Two small servo motors lie side by side in the neck of a robot's wrist, with bevel gears in oil in front of them. One plate carries both motors and parts the oil from the dry bay.

From the plate's centre:

- Neck: bore of 132 mm with a ledge and a 0.5 mm gasket. The ledge has M5 threads at (±12, ±46) mm and a 6 mm dowel at (0, −48).
- Motors at (±30.5, 0): flange 60 mm square, pilot 50 × 3 mm, four M4 screws on a 70 mm circle from 45° that reach 5 mm past the flange, O-ring 50 × 1.5.
- The motors' flanges rest 10 mm behind the plate's front face.
- Each motor goes in with its gear fitted, up to 32.2 mm across.
- Motor torque is 4 Nm at peak.
- 1,500 are needed a year.

The gears' positions fix the plate at 10 mm thick, and the load is light: 4 Nm on a 35 mm radius is 29 N per screw. So 6061-T6 is enough, and it saves weight at the end of the arm. A disc is turned to 131.85 mm, which slips into the bore, and the rest is milled from the motors' side.

Each motor gets a stepped recess: 54 mm wide and 1.2 mm deep for the O-ring, 50 mm and 3 mm deep for the pilot, then a 34 mm passage that lets the gear through. The two O-ring recesses leave a 7 mm web between them.

A thread cut through the plate would lead oil into the motor bay. So the M4 threads are blind, 6.1 mm deep, with about 1.5 mm of metal left below the drill's point. Four clearance holes and a reamed dowel hole locate and hold the plate on its ledge.

The model, in CadQuery:

```python
"""Motor plate."""

import math
import cadquery as cq

WRIST_BORE = 132
MOTOR_PLATE = 10
MOTOR_SPREAD = 30.5
PINION_PASSAGE = 34
PILOT, SPIGOT = 50, 3
RECESS = 1.2
LEAD = 0.3
EDGE = 0.5
PLATE_BOLTS = [(x, y) for x in (-12, 12) for y in (-46, 46)]
PLATE_DOWEL = (0, -48)
MOTOR_BOLT_CIRCLE = 70
SCREW, SCREW_DRILL, SCREW_DEPTH = 4, 3.3, 6.1
DRILL_DEPTH = SCREW_DEPTH + 2.5 * 0.7  # how deep the drill's full diameter goes under the thread

plate = (
    cq.Workplane("XY")
    .circle((WRIST_BORE - 0.15) / 2)
    .extrude(MOTOR_PLATE)
    .faces("|Z")
    .edges()
    .chamfer(EDGE)
)

# plate screws and dowel
plate = (
    plate.faces(">Z")
    .workplane(origin=(0, 0, MOTOR_PLATE))
    .pushPoints(PLATE_BOLTS)
    .hole(5.5)
    .faces(">Z")
    .workplane(origin=(0, 0, MOTOR_PLATE))
    .pushPoints([PLATE_DOWEL])
    .hole(6)
)

# pinion passage, motor pilot and O-ring recess
pilot_top = MOTOR_PLATE - RECESS
motor_seat = (
    cq.Workplane("XZ")
    .polyline([
        (0, -0.5),
        (PINION_PASSAGE / 2, -0.5),
        (PINION_PASSAGE / 2, pilot_top - SPIGOT),
        (PILOT / 2, pilot_top - SPIGOT),
        (PILOT / 2, pilot_top - LEAD),
        (PILOT / 2 + LEAD, pilot_top),
        (PILOT / 2 + 2, pilot_top),
        (PILOT / 2 + 2, MOTOR_PLATE),
        (0, MOTOR_PLATE),
    ])
    .close()
    .revolve(360, (0, 0), (0, 1))
)

# motor screws
drill_tip = SCREW_DRILL / 2 * math.tan(math.radians(20))
motor_screw = (
    cq.Workplane("XZ")
    .polyline([
        (0, MOTOR_PLATE - DRILL_DEPTH - drill_tip),
        (SCREW_DRILL / 2, MOTOR_PLATE - DRILL_DEPTH),
        (SCREW_DRILL / 2, MOTOR_PLATE - SCREW_DEPTH),
        (SCREW / 2, MOTOR_PLATE - SCREW_DEPTH),
        (SCREW / 2, MOTOR_PLATE),
        (0, MOTOR_PLATE),
    ])
    .close()
    .revolve(360, (0, 0), (0, 1))
)

bolt_offset = MOTOR_BOLT_CIRCLE / 2 * math.cos(math.radians(45))
for x in (-MOTOR_SPREAD, MOTOR_SPREAD):
    plate = plate.cut(motor_seat.translate((x, 0, 0)))
    for dx in (-bolt_offset, bolt_offset):
        for y in (-bolt_offset, bolt_offset):
            plate = plate.cut(motor_screw.translate((x + dx, y, 0)))

result = plate
```
